- One of two blocks that carry the hinge pin of a tipping tray on a turntable.
- Datum: the hinge axis and the block's mid-plane.
- Bearing: 12 x 28 x 8 mm. Its outer face lies 7 mm from the mid-plane, on the side away from the tray's ear; it is fitted from there.
- Base plate: 61 mm below the axis, ending about 30 mm inboard of it. It has clearance holes for M5 at 37 and 55 mm inboard, a 4 mm reamed hole at 46 and a 4 mm slot at 71.
- Room: the tray's floor lies 40 to 44 mm below the axis up to 37 mm inboard of it. From there it slopes up outboard at 25 degrees, and right under the axis it is 23 to 27 mm below. It has a slot 17 mm wide, reaching 22 mm beyond the axis. A belt runs 26 mm above the axis. A bar, 20 mm square, crosses the block's plane 25 to 45 mm outboard of the axis and 2 to 22 mm above it. The tipping drive's gearbox, 60 mm in diameter, crosses the block's plane with its centre 83 mm inboard of the axis and 9 mm below it. All four turn with the tray about the hinge, by up to 35 degrees, and their inboard side rises.
- The other block carries a switch 42 mm inboard, level with the axis; a common outline is welcome.
- Load: 400 N up or down at the bearing.
- 600 a year.

The plate stops short of the hinge, so the block must lean out over its edge. Its foot is 45 mm long and lies wholly inboard, and an arm rises from it to a boss of 19 mm radius round the bearing. At any tilt the boss stays 7 mm below the belt, 6 mm from the bar, 2 mm above the slope of the tray's floor and over 5 mm from the slot's end. Only the arm passes through the slot, and it stays further from the end than the boss does. The gearbox comes within 3 mm of the inboard lug, with the tray down.

It is milled from 6061 plate, 14 mm thick, which leaves 1.5 mm on each side in the slot. The arm's narrowest section is about 25 mm wide. There, 400 N at 43 mm gives 17,200 / (14 x 25² / 6) = 12 MPa, against a yield strength of about 240. Even a straight bar of that section, 80 mm long, would bend only 400 x 80³ / (3 x 69,000 x 14 x 25³ / 12) = 0.05 mm, so stiffness is no worry either.

The bearing's seat is 8 mm deep and bored to 27.99 mm for a light press. Behind it a 24 mm hole leaves a shoulder for the outer ring.

M5 threads, 14 mm deep, and two reamed dowel holes enter the foot from below. The inboard lug at axis height serves only the other block's switch; keeping it lets both blocks share one contour program.

The model, in build123d:

```python
"""Front hinge block. The hinge axis is z, +y is up and -x is inboard. The outer face, where the bearing goes in, lies on z = 0, and the mid-plane on z = 7."""

from build123d import *

PITCH = {3: 0.5, 4: 0.7, 5: 0.8, 6: 1, 8: 1.25}
LEAD_IN = 0.5
DOWEL, DOWEL_HOLE = (4, 10), 6  # ISO 2338 m6 in H7 holes; the depth of a blind one
NECK_Z = 166
NECK_FLOOR = 8
TABLE = NECK_Z + NECK_FLOOR
HINGE_Y = 110
HINGE_Z = 240
HINGE_BEARING, BEARING_PRESS = (12, 28, 8), 0.01  # 6001; outer rings sit in K7 seats
BASE_T = 5
BASE_TOP = TABLE + BASE_T
BLOCK_T = 14
BLOCK_BOSS = 19
BLOCK_OUTLINE = [(-76, BASE_TOP - HINGE_Z), (-31, BASE_TOP - HINGE_Z), (-31, -38), (0, -11), (-6, 18), (-50, 10), (-50, -18), (-62, -47), (-76, -47)]
BLOCK_SCREW_Y, BLOCK_DOWEL_Y = (55, 73), (39, 64)
TIPPED_SWITCH_R = 42
DOWN = (Align.CENTER, Align.CENTER, Align.MAX)
X, Y, Z = Vector(1, 0, 0), Vector(0, 1, 0), Vector(0, 0, 1)


def place(origin, z_dir=Z, x_dir=None):
    return Location(Plane(origin=origin, x_dir=x_dir, z_dir=z_dir) if x_dir else Plane(origin=origin, z_dir=z_dir))


def on(z, spots, z_dir=Z):
    return [place((x, y, z), z_dir, X) for x, y in spots]


def drilled(d, depth):
    Cylinder(d / 2, depth, align=DOWN, mode=Mode.SUBTRACT)


def pointed(d, depth):
    """A blind hole that ends in the drill's point."""
    add(turned([(0, 0), (d / 2, 0), (d / 2, -depth), (0, -depth - 0.3 * d)]), mode=Mode.SUBTRACT)


def tapped(d, depth):
    """A blind thread, with its tap drill three pitches deeper."""
    drilled(d, depth)
    pointed(d - PITCH[d], depth + 3 * PITCH[d])


def reamed(d, depth):
    """A blind hole for a dowel, with the drill a little deeper than the reamer."""
    drilled(d, depth)
    pointed(d - 0.25, depth + 0.5)


def lead_in(d):
    Cone(d / 2, d / 2 + LEAD_IN, LEAD_IN, align=DOWN, mode=Mode.SUBTRACT)


def turned(profile):
    """A solid of revolution about z, from radii and heights."""
    with BuildPart() as part:
        with BuildSketch(Plane.XZ):
            Polygon(*profile, align=None)
        revolve(axis=Axis.Z)
    return part.part


BLOCK_THREAD, TIPPED_SWITCH = 14, (-TIPPED_SWITCH_R, 0)
BLOCK_THREADS, BLOCK_DOWEL_HOLES = ([place((y - HINGE_Y, BASE_TOP - HINGE_Z, BLOCK_T / 2), -Y) for y in ys] for ys in (BLOCK_SCREW_Y, BLOCK_DOWEL_Y))


def hinge_block_outline():
    with BuildSketch() as outline:
        Polygon(*BLOCK_OUTLINE, align=None)
        Circle(BLOCK_BOSS)
        fillet([v for v in outline.vertices() if v.Y > BLOCK_OUTLINE[0][1] + 1 and v.Y < 17 and v.X < 5], 6)
    return outline.sketch.face()


side = -1

with BuildPart() as block:
    extrude(hinge_block_outline(), amount=BLOCK_T, dir=Z)
    with Locations(place((0, 0, BLOCK_T * (side > 0)), Z * side)):
        drilled(HINGE_BEARING[1] - 4, BLOCK_T)
        drilled(HINGE_BEARING[1] - BEARING_PRESS, HINGE_BEARING[2])
        lead_in(HINGE_BEARING[1] - BEARING_PRESS)
    with Locations(BLOCK_THREADS):
        tapped(5, BLOCK_THREAD)
    with Locations(BLOCK_DOWEL_HOLES):
        reamed(DOWEL[0], DOWEL_HOLE)
    if side > 0:
        with Locations(on(BLOCK_T, [TIPPED_SWITCH])):
            drilled(8, BLOCK_T)  # M8 x 1

result = block.part
```
